Five cables, three of 6 mm and two of 4 mm, must cross the far end of a cutting table close to the floor, where boots and slag would damage them. In mm from the table's middle and the floor, they leave a cabinet near x = 685, y = 1,790 and run to a post. Four enter it through a hole at x = -1,156, y = 1,508, z = 221; the fifth, a 4 mm earth wire, ends at a lug on the outside of the post at z = 300. On the way lie a frame tube along y = 1,825 and another along x = -830, both 70 wide with their tops at z = 205. A 70 mm square leg stands where they meet, at (-830, 1,825). The post's lower arm, 60 mm square, runs under the hole along y = 1,508 to a pad bolted to the frame near x = -877; the pad is 150 wide and its top is at z = 205. The post unbolts and comes away toward -x, so the cables' guard may not tie it to the frame. 100 sets a year.

I use one steel tube, 32 mm outside with a 2 mm wall. Its 28 mm bore takes the five cables with room to draw them in, and it can be welded straight to the frame.

Resting on the frame tubes at z = 205, its axis comes to 221, level with the hole in the post. It starts at x = 560 and follows the end tube. At x = -560 it turns 35° and passes the corner leg with about 90 mm to spare, then turns back 35° to run at the post along y = 1,508. Two shallow bends of 100 mm radius let cables slide where right angles would drag.

The tube ends 60 mm short of the post, so the post can be unbolted without cutting anything. The pad of its lower arm is level with the tube's underside at z = 205, so the post must be lowered about 5 mm before it is drawn away. All bends lie in one plane.

The model, in CadQuery:

```python
"""Conduit. x and y run from the table's middle; z = 0 is the tube's axis, 221 over the floor."""

import math
import cadquery as cq

HALF_L = 1860
TUBE = 70
END_LEG_Y = HALF_L - TUBE / 2
POST, POST_X, POST_Y = 60, -1186, 1508  # the square post's width, and its middle
CONDUIT_D, CONDUIT_T, CONDUIT_R, CONDUIT_BEND, CONDUIT_X, CONDUIT_GAP = 32, 2, 100, 35, 560, 60  # from cabinet to post
CONDUIT = [(CONDUIT_X, END_LEG_Y, 0), (-CONDUIT_X, END_LEG_Y, 0),
           (-CONDUIT_X - (END_LEG_Y - POST_Y) / math.tan(math.radians(CONDUIT_BEND)), POST_Y, 0),
           (POST_X + POST / 2 + CONDUIT_GAP, POST_Y, 0)]

path = cq.Wire.makePolygon([cq.Vector(*p) for p in CONDUIT]).fillet(CONDUIT_R)

conduit = (
    cq.Workplane("YZ", origin=CONDUIT[0])
    .circle(CONDUIT_D / 2)
    .circle(CONDUIT_D / 2 - CONDUIT_T)
    .sweep(path)
)

result = conduit
```
